Toothed ring for a linear axis, 600 a year. It carries an AT10 belt, 32 wide, whose teeth are 2.5 high and 5 wide at the tip. One turn must feed 220 mm. The belt wraps half the ring and pulls with up to 1,285 N, at 820 rpm.

Measured from the ring's middle: it sits on a steel shaft, 55 js6 and 34 long, between two flanges whose faces stand at ±17 on the shaft's shoulders. It must not push the flanges off those shoulders. The shaft is hollow and filled by a locking set, so there is no room in it for keys or pins. The joint must pass 45 N m with a factor of two, up to 60 °C. Belt, ring and flanges run inside an 80 mm bore.

220 mm a turn at 10 mm pitch means 22 teeth, 68.2 outside. I part the ring off 6061-T6 toothed bar, so no teeth have to be cut here.

The gaps are 2.35 deep with floors 5.4 wide. The belt's teeth, 2.5 high, therefore stand on the floors, and the belt's body clears the crests by 0.15. It runs at one defined radius and keeps its pitch.

With no room for a key, the ring is shrunk on. The bore is 54.91, an interference of 0.09. At 160 °C it grows by about 55 × 23·10⁻⁶ × 140 = 0.18, enough to slip over the shaft. I estimate 90 N m at the loosest fit and 60 °C, twice the torque; a test has to confirm it. Under the tooth gaps 4.3 mm of wall remains.

The face is 33.8 wide. Centred on the 34 seat, it leaves 0.1 to each flange, so they stay on their shoulders.

The part in CadQuery (millimetres):

```python
"""Pulley. The toothed ring that is shrunk on the hollow shaft."""

from math import hypot, radians, tan
import cadquery as cq

LEAD_IN = 0.5
TOOTH_FLANK = 25
GAP_R, CREST_R = 0.5, 1.2
PULLEY_TEETH, PULLEY_D, PULLEY_FACE = 22, 68.2, 33.8
PULLEY_GAP_DEPTH, PULLEY_GAP_FLOOR = 2.35, 5.4  # the belt runs on the tips of its teeth, clear of the crests
SHRINK_GRIP = 0.09  # the toothed ring goes on at 160 C, and at its loosest holds 90 N m at 60 C
SHAFT_SEAT_D = 55


def tooth(tip, height, past=0.5):
    """Corners of an AT10 tooth or gap that points to -x from its root at x = 0."""
    root = tip / 2 + (height + past) * tan(radians(TOOTH_FLANK))
    return [(-height, -tip / 2), (past, -root), (past, root), (-height, tip / 2)]


def from_axis(edge):
    """Distance of an edge's centre from the pulley's axis."""
    return hypot(edge.Center().x, edge.Center().y)


gap = (
    cq.Workplane("XY")
    .workplane(offset=-PULLEY_FACE / 2)
    .polyline(tooth(PULLEY_GAP_FLOOR, PULLEY_GAP_DEPTH))
    .close()
    .extrude(PULLEY_FACE)
)
gaps = cq.Workplane("XY").polarArray(PULLEY_D / 2, 0, 360, PULLEY_TEETH).eachpoint(gap.val())

pulley = cq.Workplane("XY").cylinder(PULLEY_FACE, PULLEY_D / 2).cut(gaps)
pulley = pulley.edges("|Z").filter(lambda e: from_axis(e) < PULLEY_D / 2 - 1).fillet(GAP_R)
pulley = pulley.edges("|Z").filter(lambda e: from_axis(e) > PULLEY_D / 2 - 0.01).fillet(CREST_R)
pulley = (
    pulley.faces(">Z")
    .workplane(origin=(0, 0, 0))
    .hole(SHAFT_SEAT_D - SHRINK_GRIP)
    .edges("%CIRCLE")
    .filter(lambda e: e.IsClosed())
    .chamfer(LEAD_IN)
)

result = pulley
```
